Near the end of its stroke an air piston slides over a fixed tube, and a seal in the piston traps the air round that tube to brake it. On the way back, the same seal must let supply air through freely.

- Tube: 14 mm across, with a tapered nose, entering at 0.7 m/s with a full load.
- Recess in the piston: 24 mm across, with a flat floor. Four fingers in it leave 21.6 mm between them.
- From the floor to the stops above it: 6.3 mm.
- A 16 mm well opens in the floor. Supply air comes from there, and trapped air from the other side.
- Trapped air averages about 10 bar during braking.
- −10 to +60 °C, greased.
- Yearly need: 10,000.

One ring can be both seal and check valve if it is free to move. It is 5.5 mm long in a 6.3 mm space, so it floats by 0.8 mm.

Trapped air presses its flat heel onto the floor round the well and its lip onto the tube, and both ways are shut. Supply air from the well lifts the heel. It then has 0.8 mm round a 50 mm edge, or 40 mm², and flows past the rim between the fingers.

The ring is 21.2 mm across, so the fingers centre it with 0.2 mm a side. The lip is 13.4 mm across when free and grips the tube by 0.3 mm a side. The heel is 1.8 mm thick.

Polyurethane of 90 Shore A is soft enough to seal at once and tough enough for a tube that enters at speed. The gate is on the outer edge of the rim's end, where nothing seals, and is trimmed flush: a gate mark on the heel would hold it off the floor. The parting line lies on the lips' end faces, 1 mm beyond the edge that grips the tube, so that no flash touches the tube. The core then holds the lip by 0.5 mm a side, and the soft lip springs off it.

The part in CadQuery (millimetres):

```python
"""Cushion seal. Floating one-way seal, z = 0 at its heel. Cushion air shuts its lip on the tube and its heel on the floor of the recess;
supply air from the well pushes it off the floor and flows round its rim."""

import cadquery as cq

LEAD = 0.5  # chamfer on fits and mouths
TUBE_D = 14
PLAY = 0.15  # how far the rim's sides lean, and its end is chamfered
SEAL_LIP = 1
CUSHION_D, CUSHION_L, CUSHION_HEEL, CUSHION_RIM, CUSHION_GRIP = 21.2, 5.5, 1.8, 1.2, 0.3  # 90 Shore A
WELL_D = 16

lip, rim = TUBE_D / 2 - CUSHION_GRIP, CUSHION_D / 2
seal = (
    cq.Workplane("XZ")
    .polyline([(WELL_D / 2, 0), (rim - PLAY, 0), (rim, CUSHION_L - 1), (rim - PLAY, CUSHION_L), (rim - CUSHION_RIM, CUSHION_L),
               (rim - CUSHION_RIM - PLAY, CUSHION_HEEL), (WELL_D / 2 + LEAD, CUSHION_HEEL),
               (lip + SEAL_LIP, CUSHION_L), (lip + LEAD, CUSHION_L), (lip, CUSHION_L - 1)])
    .close()
    .revolve(360, (0, 0, 0), (0, 1, 0))
)

result = seal
```
